- Guides the pull cord of a toy out through its back, and is what the returning pull ring strikes.
- Datum: the inner face of the shell's boss. The boss is 5 mm thick, with a 5 mm hole, and its outer face is 7.6 mm across.
- Cord: braided, 1.5 mm, running 400 mm out and back at each pull, often at a slant. Tests pull it with 90 N.
- Ring: its nose, about 6.6 mm across, arrives with the spring behind it and rests here.
- The inside can be reached before the body is closed.
- 100,000 a year; no lubrication.

A cord sawing at a slant would cut into a bare shell edge. I line the hole with acetal, which is slippery and wears slowly.

The bore is 2.5 mm, a millimetre more than the cord, so a fuzzy braid still runs. Both mouths are rounded to 0.5 mm, since the cord bends over the outer one when the child pulls sideways and over the inner one on its way in.

Outside, a flange 7.4 mm across and 1 mm thick covers the ring's nose and passes its blow to the boss. A slanting pull also presses it sideways, and the 4.8 mm neck fills the hole to take that.

Inside, the end of the neck is rolled over hot to 6.2 mm across, so it can't be drawn out through the 5 mm hole. That needs neither glue nor a nut. The mould parts under the flange, which keeps a parting line off both mouths.

CAD program (CadQuery, mm):

```python
"""Eyelet. Its flange takes the ring's blow; its inner end is rolled over hot."""

import math
import cadquery as cq

DRAFT = 0.6
PLAY = 0.1  # a side, between mouldings
PEG_HEAD_GROWTH = 1.2
PEG_HEAD = 0.7
EYELET_D = 5
EYELET_BORE = 2.5
EYELET_LENGTH = 6
EYELET_FLANGE = (7.4, 1)


def slope(degrees):
    return math.tan(math.radians(degrees))


staked = True

neck, head, seat = EYELET_D - 2 * PLAY, EYELET_D + PEG_HEAD_GROWTH, EYELET_LENGTH - EYELET_FLANGE[1]
d, length = (head, PEG_HEAD) if staked else (neck, PEG_HEAD * (head ** 2 - EYELET_BORE ** 2) / (neck ** 2 - EYELET_BORE ** 2))
eyelet = (
    cq.Workplane("XZ")
    .polyline([
        (EYELET_BORE / 2, -length),
        (d / 2, -length),
        (d / 2, 0),
        (neck / 2, 0),
        (neck / 2 + seat * slope(DRAFT), seat),
        (EYELET_FLANGE[0] / 2, seat),
        (EYELET_FLANGE[0] / 2, EYELET_LENGTH),
        (EYELET_BORE / 2, EYELET_LENGTH),
    ])
    .close()
    .revolve(360, (0, 0), (0, 1))
    .edges("%CIRCLE")
    .edges(cq.selectors.RadiusNthSelector(0))
    .fillet(0.5)
)

result = eyelet
```
